This is the bone between knuckle and middle joint of a robot finger; 1,000 a year. Take the knuckle axis as datum, z toward the fingertip, y toward the palm.

The middle joint is at z 41. Both joints turn on 3 mm pins in flanged bushes, 4.5 mm outside and 2.2 mm long. The knuckle's head is 10.4 mm wide, its domed back rising to z 7.4 with the finger fully open. The next segment's root is 8.8 mm wide and 4.8 mm in radius. Two drag links, 10.3 mm over both, pull on a 2.5 × 14 mm pin at y 6.0, z 5.2. Two coupling links, 7.4 mm over both, run the whole length inside with a 4.5 mm spring between them. The spring hooks on a 2 × 14 mm pin at y −2.3, z 26.8, and is fitted from the palm side. A soft pad then covers that side from z 13.5 to 34.2.

Neighbouring fingers stand 20.5 mm away. Per side, the knuckle takes 675 N, the drag pin 415 N and the middle joint 260 N. Expect knocks and spray.

Links and a spring run through the bone and go in from the palm side, so it becomes a channel open to the palm. Four cross bores must stay parallel, and the walls are thin, so I mill it from 7075-T6 and anodise it.

It is 15 mm wide, which leaves 5.5 mm to the next finger's bone, and 4.5 mm between the bushes' flanges, which stand out 0.5 mm. At the knuckle the cheeks stand 10.6 mm apart and are 2.2 mm thick, the length of a bush. The bush bears on them with 675 / (4.5 × 2.2) = 68 MPa. Each cheek has a lobe round the drag pin, loaded to 415 / (2.5 × 1.7) = 98 MPa, for the 14 mm pin ends 0.5 mm inside each face.

Beyond the knuckle the channel narrows to 9 mm, so the fork's ears at the middle joint are 3 mm thick. The next segment's root turns between them with 0.1 mm a side.

The back is cut away between the cheeks for the dome. Above it an arched band, 1 mm thick, joins the cheeks. The holes for the drag pin and the spring pin are reamed 0.02 mm under size for a press fit.

CAD program (CadQuery, mm):

```python
"""Long first segment."""

import math
import cadquery as cq

FINGERS = {
    "index": (28.4, -9.5, 107, 1, 33.5, 51),
    "middle": (7.7, -11, 110, 0, 41, 51),
    "ring": (-12.8, -11, 108, -1.5, 41, 41.5),
    "little": (-33.3, -9.5, 102.5, -3, 33.5, 36.5),
}
LONG_FIRST = FINGERS["middle"][4]
FIRST_LEAN = 6
CRANK = (8, 55)
CRANK_PIN = 2.5
LINK_PIN = 2
PRESS = 0.02
BUSH_D = 4.5
SPRING_PIN = (-2.3, 26.8)
FIRST_WIDTH, CHEEK_GAP, EAR_GAP, CHEEK_R, EAR_R, EAR_EDGE, CRANK_LOBE = 15, 10.6, 9, 4.6, 4.8, 1.7, 2.6
FIRST_FLOOR, CHEEK_TOP, FORK_DEPTH, BAND = -5.8, 14, 3, (-7.7, 7.8, 13, 13.5)  # the band over the dome: face, from, crest, radius of its arch
FIRST_ROOT_ROWS = [(-6, -9.4, 4.4, -6.4), (11, -9.2, 4, -5.8)]
FIRST_END_ROWS = [(-12, -8, 3.4, -4.3), (-2, -7, 5.4, -4.8), (6, -6.4, 6.2, -4.8)]


def sin(angle):
    return math.sin(math.radians(angle))


def cos(angle):
    return math.cos(math.radians(angle))


def polar(radius, angle):
    """(y, z) in a finger, the angle running from its axis toward the palm."""
    return radius * sin(angle), radius * cos(angle)


def belt(plane, *corners):
    """The outline of a belt that runs anticlockwise round circles (u, v, r); r < 0: a hollow corner, r left off: a sharp one."""
    corners = [(*c, 0)[:3] for c in corners]
    ways = [
        math.degrees(math.atan2(q - v, p - u) + math.asin((r - s) / math.hypot(p - u, q - v))) - 90
        for (u, v, r), (p, q, s) in zip(corners, corners[1:] + corners[:1])
    ]
    path = plane
    for k, (u, v, r) in enumerate(corners):
        on = lambda angle: (u + r * cos(angle), v + r * sin(angle))
        start = on(ways[k - 1])
        path = path.lineTo(*start) if k else path.moveTo(*start)
        if r:
            turn = (ways[k] - ways[k - 1]) % 360 - 360 * (r < 0)
            path = path.threePointArc(on(ways[k - 1] + turn / 2), on(ways[k]))
    return path.close()


def rounded(width, height, r, z, y_from, y_to):
    """A block centred on z, its edges along y rounded."""
    return (
        cq.Workplane()
        .box(width, y_to - y_from, height)
        .edges("|Y")
        .fillet(r)
        .translate((0, (y_from + y_to) / 2, z))
    )


def drilled(at, d, half, lead=0.3):
    """What a hole along x at (y, z) takes away, with a lead-in at both ends."""
    return (
        cq.Workplane("XY", origin=(0, *at))
        .polyline([
            (-half, 0),
            (-half, d / 2 + lead),
            (-half + lead, d / 2),
            (half - lead, d / 2),
            (half, d / 2 + lead),
            (half, 0),
        ])
        .close()
        .revolve(360, (0, 0, 0), (1, 0, 0))
    )


CRANK_IN_FIRST = polar(CRANK[0], CRANK[1] - FIRST_LEAN)


def first_segment(length):
    """An open channel with a waisted back, two cheeks at the knuckle and a fork at the middle joint."""
    half, (band, band_foot, crest, arch) = FIRST_WIDTH / 2, BAND
    sections = []
    for z, back, flat, shoulder in FIRST_ROOT_ROWS + [(length + z, *rest) for z, *rest in FIRST_END_ROWS]:
        sections.append(
            cq.Workplane("XY", origin=(0, 0, z))
            .moveTo(half, shoulder)
            .lineTo(half, 10)
            .lineTo(-half, 10)
            .lineTo(-half, shoulder)
            .sagittaArc((-flat, back), -0.05 * (half - flat))
            .lineTo(flat, back)
            .sagittaArc((half, shoulder), -0.05 * (half - flat))
            .close()
            .val()
        )
    first = cq.Workplane(obj=cq.Solid.makeLoft(sections))

    side = belt(
        cq.Workplane("YZ", origin=(-half - 1, 0, 0)),
        (0, 0, CHEEK_R),
        (*CRANK_IN_FIRST, CRANK_LOBE),
        (EAR_R + 4, 13, -4),
        (0, length, EAR_R),
        (-10, length - 8),
        (-10, band_foot),
        (band, band_foot),
        (band, band_foot - 0.6),
        (-CHEEK_R - 3.3, band_foot - 3.9, -3.3),
    ).extrude(2 * (half + 1))
    first = first.intersect(side)

    # the arched band
    first = first.cut(
        cq.Workplane("XZ", origin=(0, band, 0)).center(0, crest - arch).circle(arch).extrude(3)
    )

    # the ears are rounded off outside
    ends = (
        cq.Workplane()
        .box(FIRST_WIDTH + 2, 24, 2 * EAR_EDGE)
        .translate((0, 0, length + EAR_R))
        .cut(rounded(FIRST_WIDTH, 2 * (length + EAR_R + 0.1), EAR_EDGE + 0.1, 0, -12, 12))
    )
    first = first.cut(ends)

    first = first.cut(
        cq.Workplane().box(EAR_GAP, 16, 2 * length).translate((0, FIRST_FLOOR + 8, 0))
    )
    first = first.cut(rounded(CHEEK_GAP, 20, 2.4, band_foot - 10, -12, 12))
    first = first.cut(rounded(EAR_GAP, 20, 1.6, length - FORK_DEPTH + 10, -12, 12))

    # room for the dome, the spring and the drag links' noses
    first = first.cut(rounded(CHEEK_GAP, 20, 1.6, CHEEK_TOP - 10, band + 1, band + 21))

    for at, d in (((0, 0), BUSH_D), ((0, length), BUSH_D), (CRANK_IN_FIRST, CRANK_PIN - PRESS), (SPRING_PIN, LINK_PIN - PRESS)):
        first = first.cut(drilled(at, d, half, 0.2))
    return first


result = first_segment(LONG_FIRST)
```
